The foot of an oil diffusion pump's jet stack gathers the vapour that boils off the floor at about 230 °C, and lets condensed oil back in under its rim while the pool seals that rim against vapour, even with the pump tilted by 1 degree. Heights are from the floor: the cold pool is 18 mm deep, four lugs hold the rim at 4 mm, a 740 mm tube with a 1.5 mm wall stands on it at 119.5 mm and brings down 58 kg, and a 450 mm splash disc hangs at 198 mm on a central chimney whose 273 mm bell must pass through the foot. The heaters reach a radius of 382 mm, the foot is lowered through the body's 884 mm bore and lifted out for washing, and 100 are made a year.

The foot must cover all the heaters, yet leave a way down the wall for returning oil. Its skirt is 410 mm in radius inside, 28 mm beyond the heaters, and leaves a 30 mm ring to the body's wall. With the rim 4 mm up, a tilt of 1 degree still leaves 18 − 410 × tan 1° = 11 mm of oil there, so the rim stays under.

I spin it from 1.5 mm stainless 304, which needs a former but no press dies at 100 a year and does not rust between washings. A 45 degree slope joins the flat top to the upright skirt, so the shape opens one way and comes off the former.

The flat top runs nominally 8 mm past the 740 mm tube, which gives its weld a landing. The 400 mm hole passes the bell with 63 mm all round. The splash disc overlaps the hole by 25 mm, so drops thrown straight up hit the disc.

The model, in CadQuery:

```python
"""Jet foot. Its flat top is the lower plate of the splash baffle.

It is drawn upside down: z = 0 is the inside of the flat top, 118 mm above the floor, and z runs down to the rim.
The heights in the constants count from the body's lower end, 112 mm below the floor.
"""

import math

import cadquery as cq

BOILER_Z = 87
BOILER_T = 25
FLOOR_Z = BOILER_Z + BOILER_T
JET_T, SPIN_R = 1.5, 4
JETS = [(76.2, 1790), (250, 1440), (315, 1080), (370, 700)]
BASE_R = JETS[3][0]
FOOT_R, FOOT_GAP, FOOT_LAND = 410, 4, 8  # the foot covers the heaters; oil returns under its rim, below the pool's surface
SPLASH_Z = 230
SPLASH_BORE = 400

bore_r = SPLASH_BORE / 2
land_r = BASE_R + FOOT_LAND
skirt_z = FOOT_R - land_r
rim_z = SPLASH_Z - FLOOR_Z - FOOT_GAP

# Each 45 degree bend starts and ends this far from its corner
bend = SPIN_R * math.tan(math.radians(22.5))
d = bend * math.sqrt(0.5)  # the same distance along the slope, in x and z
n = JET_T * math.sqrt(0.5)  # the sheet's thickness across the slope, in x and z

result = (
    cq.Workplane("XZ")
    # inner face, from the bore to the rim
    .moveTo(bore_r, 0)
    .lineTo(land_r - bend, 0)
    .tangentArcPoint((land_r + d, d), relative=False)
    .lineTo(FOOT_R - d, skirt_z - d)
    .tangentArcPoint((FOOT_R, skirt_z + bend), relative=False)
    .lineTo(FOOT_R, rim_z)
    # outer face, back to the bore
    .lineTo(FOOT_R + JET_T, rim_z)
    .lineTo(FOOT_R + JET_T, skirt_z + bend)
    .tangentArcPoint((FOOT_R - d + n, skirt_z - d - n), relative=False)
    .lineTo(land_r + d + n, d - n)
    .tangentArcPoint((land_r - bend, -JET_T), relative=False)
    .lineTo(bore_r, -JET_T)
    .close()
    .revolve(360, (0, 0, 0), (0, 1, 0))
)
```
